Two lids stand side by side on a deck. Each locks down by turning a ring under a fixed catch between them; this part provides both catches. Origin: deck surface, midway between the lids, in line with the rings' axis; mm.

- Each ring has an inner radius of 23.5. Its axis runs across, 34 above the deck.
- It occupies 7.3 to 10.7 from the middle, on either side. A web closes it at 7.3, toward the middle.
- The catch bears on the ring's inside, at the bottom, and may have 0.1 of play.
- Unlocked, the ring is open at the bottom, and clears 13 in front of its axis. The lid then lifts.
- The deck between neighbouring openings is 26.8 wide.
- M3 standoffs end flush with the deck at (0, ±22).
- Each catch takes 69 N upward, both at once, while the ring slides, for 20,000 closings.
- Ethanol and spills.
- 5,000 a year.

The ring is open only toward the lid's own side, so each catch rises outside it and turns back over it. I bend both from one strip of 1.21 mm stainless 304, which spills do not rust. A PTFE coat goes on afterwards for the sliding ring.

Each hook is 24 mm long, so it reaches 12 mm forward of the axis, within the 13 mm the unlocked ring leaves clear. It rises at 12.4 from the middle and its tip ends at 8.4. That overlaps the ring by 2.3 and stays 1.1 from its web.

A flat hook meets a round ring near its two ends. Both ends are bevelled by 29 degrees, in line with the ring, so it slides on a face and not on a sharp edge. The play is 0.05.

With both hooks loaded, each screw takes 69 N. At the hook's end, 10 mm away, the 20 mm strip sees 69 x 10 / 4.9 = 141 MPa, below the steel's yield of about 205.

The strip is 168 mm long.

The part in CadQuery (millimetres):

```python
"""Catch strip."""

from math import radians, sqrt, tan
import cadquery as cq

DECK_Z = 205
BAY = 104
STRIP_T, STRIP_L, STRIP_HALF, HOOK_L, HOOK_X, HOOK_TIP = 1.21, 168, 10, 24, 39, 43.6
BEVEL, BEVEL_ANGLE, BEVEL_X = 1.5, 29, 40.9  # under both ends of a hook, in line with the ring
STRIP_SCREWS = [(0, -22), (0, 22)]
LID_Z = 212
PIVOT_Z = 27
RIM_R = 23.5
HOOK_Z = LID_Z + PIVOT_Z - sqrt(RIM_R**2 - (HOOK_L / 2 - BEVEL) ** 2) + 0.05


def slope(degrees):
    return tan(radians(degrees))


h, root, tip, top = STRIP_T / 2, BAY / 2 - HOOK_X - STRIP_T / 2, BAY / 2 - HOOK_TIP, HOOK_Z - DECK_Z + STRIP_T / 2

strip = (
    cq.Workplane("XY")
    .rect(2 * STRIP_HALF, STRIP_L)
    .extrude(STRIP_T)
    .edges("|Z")
    .fillet(1)
    .faces(">Z")
    .workplane(origin=(0, 0, 0))
    .pushPoints(STRIP_SCREWS)
    .hole(2 * 1.7)
)

# Folded sheet with an inside radius of STRIP_T
bend_x = root - 1.5 * STRIP_T
bend_low, bend_high = 2 * STRIP_T, top + h - 2 * STRIP_T
hook = (
    cq.Workplane("XZ")
    .moveTo(0, 0)
    .lineTo(bend_x, 0)
    .tangentArcPoint((root + h, bend_low), relative=False)
    .lineTo(root + h, bend_high)
    .tangentArcPoint((bend_x, top + h), relative=False)
    .lineTo(tip, top + h)
    .lineTo(tip, top - h)
    .lineTo(bend_x, top - h)
    .tangentArcPoint((root - h, bend_high), relative=False)
    .lineTo(root - h, bend_low)
    .tangentArcPoint((bend_x, STRIP_T), relative=False)
    .lineTo(0, STRIP_T)
    .close()
    .extrude(HOOK_L / 2, both=True)
)

rise = BEVEL * slope(BEVEL_ANGLE)
for end in (-1, 1):
    wedge = [(end * (HOOK_L / 2 - y), top - h + z) for y, z in ((2 * BEVEL, -rise), (0, -rise), (0, rise))]
    hook = hook.cut(
        cq.Workplane("YZ", origin=(tip, 0, 0)).polyline(wedge).close().extrude(BAY / 2 - BEVEL_X - tip)
    )

result = strip.union(hook).union(hook.mirror("YZ"))
```
